- Closes the cable window at the rear of a robot's base and carries its electrical connections.
- Datum: the window's centre. The window is 280 × 90 mm, in a cast pad of 320 × 124 mm with M5 threads at (±150, ±53).
- Three box sockets, with threads of 57, 38 and 44 mm, square flanges of 63.5, 44.5 and 50.8 mm, and M4 screws on squares of 49.2, 34.9 and 39.7 mm. Their plugs' nuts are 7 mm larger than the threads and are turned by hand.
- A battery board, 56 × 80 mm, stands behind the plate on two M3 stand-offs 70 mm apart.
- An M5 earth stud, with its terminal inside.
- Plugs get pulled and stepped on; indoor air.
- Needed: 400 a year.

Everything here is a flat pattern of holes, so the part is laser-cut from 4 mm S235, then drilled, tapped and zinc-plated. It covers the pad exactly, at 320 × 124 mm.

Four millimetres is enough to tap directly: the M4 socket screws get more than five turns and the M5 earth screw five. The sockets need no loose nuts behind the plate.

The sockets sit at x = −84, −10 and 52, in holes 1 mm over their threads. That leaves 19.5 and 14 mm between the plugs' nuts for fingers. The board's holes are at (106, ±35), so the board clears the last socket's barrel by 4 mm and still passes the window. The earth thread is at (−127, 26), beside the largest socket.

CAD program (FreeCAD, mm):

```python
"""Connector plate."""

import FreeCAD as App
import Part
from FreeCAD import Vector

CLEAR = {3: 3.4, 4: 4.5, 5: 5.5, 6: 6.6, 8: 9, 10: 11, 12: 13.5, 20: 22}
PANEL = {"w": 320, "h": 124, "t": 4, "screws": (300, 106), "board": (106, 0), "earth": (-127, 26)}
SOCKETS = {"power": {"x": -84, "d": 57, "screws": 49.2},
           "wrist": {"x": -10, "d": 38, "screws": 34.9},
           "encoder": {"x": 52, "d": 44, "screws": 39.7}}
BATTERY = {"holes": 70}


def corners(w, h):
    return [(a * w / 2, b * h / 2) for a in (-1, 1) for b in (-1, 1)]


def drilled(spots, d):
    """Through holes at spots of the plate."""
    return [Part.makeCylinder(d / 2, PANEL["t"] + 1, Vector(x, y, -0.5)) for x, y in spots]


def tapped(spots, m):
    return drilled(spots, m)


def cleared(spots, m):
    return drilled(spots, CLEAR[m])


PANEL_HOLES = {
    "base": cleared(corners(*PANEL["screws"]), 5),
    "sockets": tapped([(socket["x"] + u, v) for socket in SOCKETS.values()
                       for u, v in corners(socket["screws"], socket["screws"])], 4),
    "board": cleared([(PANEL["board"][0], side * BATTERY["holes"] / 2) for side in (-1, 1)], 3),
    "earth": tapped([PANEL["earth"]], 5)}

plate = Part.makeBox(PANEL["w"], PANEL["h"], PANEL["t"], Vector(-PANEL["w"] / 2, -PANEL["h"] / 2, 0))
plate = plate.makeFillet(8, [e for e in plate.Edges if e.BoundBox.ZLength > PANEL["t"] / 2])

cutters = [hole for group in PANEL_HOLES.values() for hole in group]
for socket in SOCKETS.values():
    cutters += drilled([(socket["x"], 0)], socket["d"] + 1)
plate = plate.cut(cutters)

result = plate
Part.show(result)
```
